Each upright axis of an analyzer turns on two 6804 ball bearings (20 × 32 × 7 mm) in one housing. They are pressed onto the spindle one after the other. This part sets their distance.

- The facing ends of the two inner rings must stand 39 mm apart.
- The inner rings are 23.8 mm across; the outer rings begin at 24.3 mm and must not be touched.
- The spindle's seats measure 20.01 mm, and the part has to pass over one of them by hand.
- The housing's bore around it is 29 mm.
- Pressing the second bearing home takes up to 1 kN. None of it may go through the balls.
- It turns with the spindle, at up to 50 rpm, in dry air.
- 3,600 a year, six to a machine.

The press force has to go from one inner ring straight to the other, so the part is a plain tube between them, 39 mm long.

Its outside is 23 mm: inside the inner ring's 23.8 mm edge, and 0.65 mm a side short of the outer ring. With a 1.4 mm wall the bore is 20.2 mm, which slides over the 20.01 mm seat with 0.19 mm to spare.

The section is π/4 × (23² − 20.2²) = 95 mm², so 1 kN gives about 10.5 MPa. Aluminium 6061-T6 carries that easily and cuts fast.

What matters is that the ends are parallel, since a skewed end would tilt a ring. The tube is turned and bored from bar, then faced to length in a collet, which holds the second end square to the first.

The model, in FreeCAD:

```python
"""Ring spacer. Lies between the inner rings, so that pressing the lower one home loads no balls."""

import FreeCAD as App
import Part
from FreeCAD import Vector

BEARING_W = 7
RING_SPACER_D = 23
RING_SPACER_WALL = 1.4
HOUSING_H = 53

RING_SPACER_L = HOUSING_H - 2 * BEARING_W

spacer = Part.makeCylinder(RING_SPACER_D / 2, RING_SPACER_L)
bore = Part.makeCylinder(RING_SPACER_D / 2 - RING_SPACER_WALL, RING_SPACER_L)

result = spacer.cut(bore)
Part.show(result)
```
